A thin drive shaft, 8 mm across, runs at 6,300 rpm down the middle of a helicopter's tail boom. It needs support at four places about 250 mm apart, or it will whip. Design that support; with four per aircraft we need 120 a year.

The boom is drawn aluminium tube with a 37 mm bore, not machined inside. The supports ride in on the shaft from one end, over as much as 0.9 m. Each holds one 688 ball bearing, 8 x 16 x 5 mm, centred on the tube. A 5 mm conduit for a servo cable runs parallel to the shaft, 11.8 mm off its axis, and must stay clear of it.

Loads are small: shaft weight, slight imbalance and vibration. The temperature ranges from -20 to +40 °C.

A drawn bore varies, so a hard fit would either rattle or jam halfway in. I make the disc 36.6 mm across, 0.2 mm clear all round, and let a 32 x 2.5 mm O-ring in a groove take up the play. The ring stands about 0.4 mm proud of the tube's bore. It centres the disc, stops it from creeping and damps the shaft.

Acetal is light and turns quickly from rod. Only the rubber ring rubs on the tube, and dry it would drag or roll on the way in, so ring and bore are wiped with soapy water first. It dries, and the ring grips again. Silicone grease would spoil the epoxy that bonds the end fittings into the tube; both ends are wiped clean with alcohol before that bonding. The bearing presses into a 15.92 mm seat, 5 mm deep; the plastic gives enough for that grip. A 13 mm hole behind it leaves a shoulder and clears the shaft.

The disc is 12 mm long, enough for seat, shoulder and groove. A 4.9 mm hole grips the conduit. The conduit then keeps the discs in line, so that none can turn alone.

The model, in FreeCAD:

```python
"""Shaft carrier."""

import FreeCAD as App
import Part
from FreeCAD import Vector

BEARINGS = {"688": (8, 16, 5), "6800": (10, 19, 5), "6901": (12, 24, 6), "6002": (15, 32, 9), "6905": (25, 42, 9), "6807": (35, 47, 7)}
BOOM_D = 40
BOOM_WALL = 1.5
CARRIER_W = 12
O_RING = (32, 2.5)
BOOM_LOOM_R = 11.8
BOOM_LOOM_D = 5


def turned(corners):
    """Revolves corners (radius, place along the axis)."""
    points = [Vector(radius, 0, z) for radius, z in corners]
    face = Part.Face(Part.makePolygon(points + points[:1]))
    return face.revolve(Vector(0, 0, 0), Vector(0, 0, 1), 360)


BOOM_BORE = BOOM_D - 2 * BOOM_WALL
BOOM_FIT = BOOM_BORE / 2 - 0.2  # the radius of what goes into the drawn tube

groove, r, bore = (O_RING[0] + 0.8) / 2, BOOM_FIT, (BEARINGS["688"][1] - 0.08) / 2
chamfer = 0.5
carrier = turned([
    (bore, chamfer), (bore + chamfer, 0),
    (r - chamfer, 0), (r, chamfer),
    (r, 4.3), (groove, 4.3), (groove, 7.7), (r, 7.7),
    (r, CARRIER_W - chamfer), (r - chamfer, CARRIER_W),
    (6.5, CARRIER_W), (6.5, 5), (bore, 5),
])
carrier = carrier.cut(Part.makeCylinder((BOOM_LOOM_D - 0.1) / 2, CARRIER_W, Vector(BOOM_LOOM_R, 0, 0)))

result = carrier
Part.show(result)
```
